Two inductive switches tell a robot when its lift is fully up or fully down. They need a holder beside one of the guide posts.

- Datum: the post's axis at the base plate's top. y points from the post toward the holder.
- Switches: M12 x 1, 75 long, lying along y, with faces at y 26 and axes at heights of 54.5 and 114.5. Each is clamped by two nuts, 18 across flats and 6 thick, and must be adjustable along y.
- Base plate: M5 threads at x ±12, y 69.
- The post's flange reaches y 44 and is 14 high. A rib stands on the base from y 84.
- A frame rail lies 31 to one side of the axis.
- The lift comes down over the holder. At its lower hard stop the lift plate's underside is 131 above the base, and the flange of the bush that slides on the post, which reaches y 38, is at 121.5.
- Load: the switches and their leads, with the shaking of a driving robot.
- 200 are needed a year, indoors, near grease.

An angle of 3 mm DC01 sheet, bent once, holds both switches. The load is small, so stiffness against shaking sets the thickness.

Its upright stands with its near face at y 48, 4 mm behind the post's flange. The switches pass through 12.5 mm holes and can be shifted on their nuts until the faces lie at y 26. The upright ends 13 mm above the upper switch's axis, enough for the nut to bear fully. That is at 127.5, 3.5 mm under the lift plate at its lowest; the upper switch itself then lies 1 mm under the bush's flange.

The foot points away from the post and is 30 mm long. It ends at y 78, short of the rib, and leaves its two M5 screws open to a key from above. At 42 mm wide, the bracket keeps 10 mm from the rail.

Laser cutting places all four holes in the flat blank, so only the bend, and 0.25 mm of play each way in the holes, affect the switches' height. Zinc plating covers the cut edges too.

The part in CadQuery (millimetres):

```python
"""Limit bracket."""

import cadquery as cq


def pair(x, y):
    return [(-x, y), (x, y)]


CLEAR = {3: 3.4, 4: 4.5, 5: 5.5, 6: 6.6, 8: 9, 10: 11, 12: 12.5}
FACING = 0.5  # milled off raw plate where a seat must be flat
BRACKET_T = 3  # all small bent brackets; inner radius the same
FLOOR_Z = 26
FLOOR_T = 5
FLOOR_TOP = FLOOR_Z + FLOOR_T
BLOCK_H = 40
BLOCK_TOP, SHIM_T = FLOOR_TOP + BLOCK_H, 1
STROKE = 60
BASE_T = 12
BASE_FACE = BLOCK_TOP + SHIM_T - FACING + BASE_T  # its raw top
PLATE_Z = 278
BUSH_L = 80
SWITCH_D = 12
LIMIT_W = 42
LIMIT_FOOT = 30
LIMIT_RIM = 13
LIMIT_HOLES = pair(12, -21)
LIMIT_Z = (PLATE_Z - BUSH_L - STROKE, PLATE_Z - BUSH_L)  # the end of the left guide bush passes a switch at each end of the stroke


def make_limit_bracket():
    """Its back lies on y = 0, toward the post, and its foot stands on z = 0. y points to the post, against the brief's y; y = 0 is the brief's y 48."""
    t = BRACKET_T
    top = LIMIT_Z[1] + LIMIT_RIM - BASE_FACE
    bracket = (
        cq.Workplane("YZ", origin=(-LIMIT_W / 2, 0, 0))
        .polyline([(-LIMIT_FOOT, 0), (0, 0), (0, top), (-t, top), (-t, t), (-LIMIT_FOOT, t)])
        .close()
        .extrude(LIMIT_W)
        .edges(cq.selectors.NearestToPointSelector((0, 0, 0)))
        .fillet(2 * t)
        .edges(cq.selectors.NearestToPointSelector((0, -t, t)))
        .fillet(t)
    )
    foot_holes = cq.Workplane("XY").pushPoints(LIMIT_HOLES).circle(CLEAR[5] / 2).extrude(t)
    switch_holes = (
        cq.Workplane("XZ")
        .pushPoints([(0, z - BASE_FACE) for z in LIMIT_Z])
        .circle(CLEAR[SWITCH_D] / 2)
        .extrude(t)
    )
    return bracket.cut(foot_holes).cut(switch_holes)


result = make_limit_bracket()
```
